Job: a sealed neck through which the user of an underwater vehicle reaches its memory card.

Measure from the flat floor of a pocket in the aluminium hull. There the wall is 5 mm thick and has an M18 x 1 hole. A groove round the hole, from Ø19.5 to Ø23.5, holds an O-ring that your piece must cover. The pocket's nearest side wall is 16.5 mm from the hole's axis.

A round card reader, Ø13.4, is bonded inside you, from 3 mm below the floor to 13 mm above it. A hand-turned cap closes over you. It has an M20 x 1 inside thread from 9 to 16.5 mm, a smooth Ø23.1 bore from 4 to 9 mm for a seal, and its foot comes down to 3 mm. Water pressure is 15 bar, the water is salt, and the cap is opened daily. Yearly need: 2,000.

Two seals are needed: one to the hull and one to the cap. A flange covers the hull's O-ring and seats metal to metal on the floor. Its top is at 3 mm, where the cap's foot lands, so the cap has a firm stop.

The cap's seal goes on the smooth part of the neck. A groove with a Ø20.8 floor leaves 1.15 mm to the cap's bore, which squeezes a 1.5 mm O-ring by 23%. It lies below the thread, so the thread stays dry.

The piece is turned from sawn hexagon bar, 25 mm across flats, in 6061-T6, then anodised like the hull. The hexagon is left on the flange for a spanner, and its corners are 14.4 mm from the axis, clear of the pocket wall. The Ø13.5 bore takes the reader with room for glue. Undercuts end both threads cleanly; under the lower one 1.6 mm of wall remains.

CAD program (FreeCAD, mm):

```python
"""Card port."""

import math

import FreeCAD as App
import Part
from FreeCAD import Vector

PORT_THREAD = 5.5


def half_section(points):
    """The face (r, z) of a round piece."""
    corners = [Vector(r, 0, z) for r, z in points]
    return Part.Face(Part.makePolygon(corners + corners[:1]))


def groove(r0, r1, z0, z1):
    """The face of a turned groove."""
    return half_section([(r0, z0), (r1, z0), (r1, z1), (r0, z1)])


def turned(face):
    return face.revolve(Vector(0, 0, 0), Vector(0, 0, 1), 360)


def port_thread(d):
    return [(d / 2 - 0.6, -PORT_THREAD), (d / 2, 0.6 - PORT_THREAD), (d / 2, 0)]


def thread_relief(d, shoulder=0.0, way=-1):
    return (d / 2 - 0.65, d / 2 + 1, *sorted((shoulder, shoulder + way * 1.5)))


def hexagon(across, z0, z1):
    r = across / 2 / math.cos(math.pi / 6)
    corners = [Vector(r * math.cos(i * math.pi / 3), r * math.sin(i * math.pi / 3), z0) for i in range(6)]
    return Part.Face(Part.makePolygon(corners + corners[:1])).extrude(Vector(0, 0, z1 - z0))


CARD_AF = 25
CARD_BORE_R = 6.75
CARD_NECK = 9
CARD_TOP = 15.5
CAP_FOOT = 3
CARD_PORT = [(CARD_BORE_R, -PORT_THREAD), *port_thread(18), (12.3, 0), (14.5, 0.6), (14.5, CAP_FOOT), (11.5, CAP_FOOT), (11.5, CARD_NECK - 1.2), (11, CARD_NECK - 0.2), (10, CARD_NECK - 0.2), (10, CARD_TOP - 0.6),
             (9.4, CARD_TOP), (CARD_BORE_R, CARD_TOP)]
CARD_GROOVES = [thread_relief(18), thread_relief(20, CARD_NECK - 0.2, 1), (10.4, 13, 4.3, 6.3)]

# M18 x 1 below, M20 x 1 above
port = turned(half_section(CARD_PORT))
for size in CARD_GROOVES:
    port = port.cut(turned(groove(*size)))
port = port.common(hexagon(CARD_AF, -10, 30))

result = port.removeSplitter()
Part.show(result)
```
